- One of two folding blades on an anticlockwise lifting rotor, seen from above, for a cleaning drone.
- It turns on a fixed 16.0 mm bush, parallel to the rotor's axis and 40 mm from it.
- Flat washers of 28 mm diameter lie above and below, with at most 10.8 mm between them. A spring presses the upper one down.
- The hub's solid middle begins 17 mm from the pivot. The blade must swing past it, 90° each way.
- The next rotor's axis is 1,033 mm away, so the tip may reach 450 mm from the pivot at most.
- Normal duty: 46 N of lift at about 2,200 rpm. Worst gust: 125 N at about 3,600 rpm.
- Rain, detergent, grit and knocks; blades are replaced often.
- Quantity: 480 a year.

Blades are consumables here and must match each other, which favours a mould. PA6 with 30% glass takes knocks and the wet.

The blade reaches 430 mm from its pivot. Its chord peaks at 64 mm, and its pitch falls from 22° to 9° toward the faster tip.

The eye has a 16 mm radius, which clears the hub by 1 mm as it folds. It is 10.5 mm thick, leaving 0.3 mm that the spring takes up. At 2,200 rpm a blade of about 0.09 kg pulls with 0.09 × 0.21 × 230² = 1,000 N.

A thick root would sink and hold voids, so four 2 mm slots core it from below and leave a 3 mm upper skin. They end in the eye's front, which the pull hardly loads. The rest of the eye is cored only from above, by a groove 4.5 mm deep, so its lower 6 mm, where pull and lift add up, stays solid. The eye's sides have 1° of draft.

In the worst gust I estimate 90 MPa beside the bore, against about 105 to break. That margin is thin and must be tested.

The model, in CadQuery:

```python
"""Blade CCW."""

from math import cos, radians, sin
import cadquery as cq

HUB_W = 32
ROOT_H = 10.5
BLADE_BUSH = 16.2
BLADE_ROWS = [(8, 26, 0.5, 0, 9.4), (17, 31, 0.5, 2, 9.4), (35, 41, 0.42, 13, 8), (55, 54, 0.34, 20, 6.2), (85, 63, 0.31, 22, 5),
              (130, 64, 0.32, 22, 4.8), (200, 55, 0.3, 17.5, 4.5), (265, 47, 0.3, 14, 4), (325, 41, 0.3, 12, 3.5), (385, 34, 0.3, 10, 3), (415, 28, 0.28, 9.5, 2.5),
              (430, 14, 0.2, 9, 2)]  # span from the pivot, chord, share of it ahead of the pivot, pitch angle, thickness
BLADE_SKIN, ROOT_SLOT_W, ROOT_SLOTS = 3, 2, [(-9, 10, 66), (-3, 10.5, 86), (2, 10.5, 86), (7, 10, 66)]  # x, start and end of slots that core the thick root from below
EYE_GROOVE_R, EYE_GROOVE_W, EYE_GROOVE_ARC, EYE_GROOVE_DEPTH = 12.3, 1.6, 250, 4.5  # cores the eye from above; the washer covers it and bears on both sides
BOTH = (1, -1)


def camber(row, hand):
    """Points of a blade section from leading to trailing edge: x, the mean line's z, and half the thickness."""
    _, chord, lead, pitch, thick = row
    arch, blunt = 0.035 * min(pitch, 10) / 10, min(0.4 + 0.04 * pitch, 1)  # toward the eye the section fills out to an oval
    return [(hand * (t - lead) * chord * cos(radians(pitch)), (lead - t) * chord * sin(radians(pitch)) + arch * chord * 4 * t * (1 - t), 0.5 + (thick / 2 - 0.5) * full ** blunt)
            for t, full in ((0, 0), (0.04, 0.45), (0.12, 0.8), (0.3, 1), (0.5, 0.88), (0.75, 0.5), (1, 0))]


def blade_section(row, hand):
    upper, lower = ([(x, z + s * half) for x, z, half in camber(row, hand)] for s in BOTH)
    return (
        cq.Workplane("XZ", origin=(0, row[0], 0))
        .spline(upper, parameters=list(range(7)))
        .lineTo(*lower[-1])
        .spline(lower[::-1], parameters=list(range(7)))
        .close()
        .val()
    )


hand = 1

foil = cq.Workplane(obj=cq.Solid.makeLoft([blade_section(row, hand) for row in BLADE_ROWS]))

slots = cq.Workplane("XY", origin=(0, 0, -ROOT_H))
for x, start, end in ROOT_SLOTS:
    slots = slots.moveTo(hand * x, (start + end) / 2).slot2D(end - start, ROOT_SLOT_W + 0.2, 90)
slots = slots.extrude(2 * ROOT_H, taper=1).intersect(foil.translate((0, 0, -BLADE_SKIN)))

hub = cq.Workplane("XY").circle(HUB_W / 2).extrude(ROOT_H / 2, both=True, taper=1)

# the eye's underside, where pull and lift add up, stays solid
inner, outer = EYE_GROOVE_R - EYE_GROOVE_W / 2, EYE_GROOVE_R + EYE_GROOVE_W / 2
end_x, end_y = sin(radians(EYE_GROOVE_ARC / 2)), -cos(radians(EYE_GROOVE_ARC / 2))
groove = (
    cq.Workplane("XY", origin=(0, 0, ROOT_H / 2))
    .moveTo(-outer * end_x, outer * end_y)
    .threePointArc((0, -outer), (outer * end_x, outer * end_y))
    .tangentArcPoint((inner * end_x, inner * end_y), relative=False)
    .threePointArc((0, -inner), (-inner * end_x, inner * end_y))
    .tangentArcPoint((-outer * end_x, outer * end_y), relative=False)
    .close()
    .extrude(-EYE_GROOVE_DEPTH, taper=2)
)

bore = cq.Workplane("XY", origin=(0, 0, -ROOT_H)).circle(BLADE_BUSH / 2).extrude(2 * ROOT_H)

result = foil.union(hub).cut(slots).cut(groove).cut(bore)
```
